We need a link that lets a cabinet door swing freely and stops it at 105°, holding there against 100 N at the door's edge, 867 mm from the hinge axis. Measured from that axis with the door shut, the door's pin is 198 mm across and 2 mm forward, and the cabinet's pin is 378 mm across and 28 mm back; each is an upright shoulder, 8 mm across and 8 mm long, shared with two 1.6 mm nylon washers and a wave washer that needs 0.8 mm. The door's skin is 16 mm from its pin, the nearest hanging cable is 340 mm from the cabinet's pin, and 150 a year are wanted for a dry room at 5 to 40 °C.

The two pins are 182.5 mm apart with the door shut and 483.5 mm apart at 105°, so a flat bar with a hole for the door's pin and a slot for the cabinet's does the job. It is laser-cut from mild steel and zinc-plated, with no bends.

The slot's far end sets the stop. Its near end runs 12 mm past the shut position, so it never keeps the door from closing. Hole and slot are 8.3 mm wide for the 8 mm shoulders. The washers leave 8 − 3.2 − 0.8 = 4 mm for the sheet.

At the stop the bar pulls on a 146 mm lever: 100 × 867 / 146 = 594 N. The bar is 22 mm wide, which leaves 6.85 mm beyond the slot's end. Taken as a simple beam of 15.2 mm span, that bridge sees 594 × 15.2 / 4 / (4 × 6.85² / 6) = 72 MPa, against a yield of 235. With the door shut, the tail reaches 312 mm past the cabinet's pin, clear of the cables.

CAD program (build123d, mm):

```python
"""Stay. Pivots on the door; the far end of its slot stops the door's swing.

The bar is drawn with the door's pin at the origin and runs along +x. The constants place
the hinge and both pins with the door shut: x forward from the door's face, y across from
the cabinet's middle, away from the hinge.
"""

from build123d import *

SHEET = 3
FRONT = -30  # face of the posts
DOOR_WIDTH = 858
HINGE_REACH = 9  # from the pin to the face that a knuckle is screwed to
HINGE_X, HINGE_Y = FRONT + HINGE_REACH, -DOOR_WIDTH / 2 - HINGE_REACH
DOOR_SWING = 105
STAY_REACH = 16
STAY_DOOR_Y = -240
STAY_ROOF_Y = -60
STAY_WIDTH = 22
STAY_SHEET = 4
STAY_PLAY = 0.3
STAY_OVERRUN = 12
STAY_SHOULDER = (8, 8)


def swung(x, y, angle):
    """Where a point of the door lies when the door is open by angle."""
    arm = Vector(x - HINGE_X, y - HINGE_Y).rotate(Axis.Z, -angle)
    return Vector(HINGE_X, HINGE_Y) + arm


STAY_PIVOT = Vector(-SHEET - STAY_REACH, STAY_DOOR_Y)
STAY_PIN = Vector(FRONT - SHEET - STAY_REACH, STAY_ROOF_Y)
STAY_SHUT = (STAY_PIN - STAY_PIVOT).length
STAY_OPEN = (STAY_PIN - swung(STAY_PIVOT.X, STAY_PIVOT.Y, DOOR_SWING)).length

slot = STAY_SHOULDER[0] + STAY_PLAY
start, end = STAY_SHUT - STAY_OVERRUN, STAY_OPEN - STAY_PLAY / 2
with BuildPart() as stay:
    with BuildSketch():
        with Locations((end / 2, 0)):
            SlotCenterToCenter(end, STAY_WIDTH)
        Circle(slot / 2, mode=Mode.SUBTRACT)
        with Locations(((start + end) / 2, 0)):
            SlotCenterToCenter(end - start, slot, mode=Mode.SUBTRACT)
    extrude(amount=STAY_SHEET)

result = stay.part
```
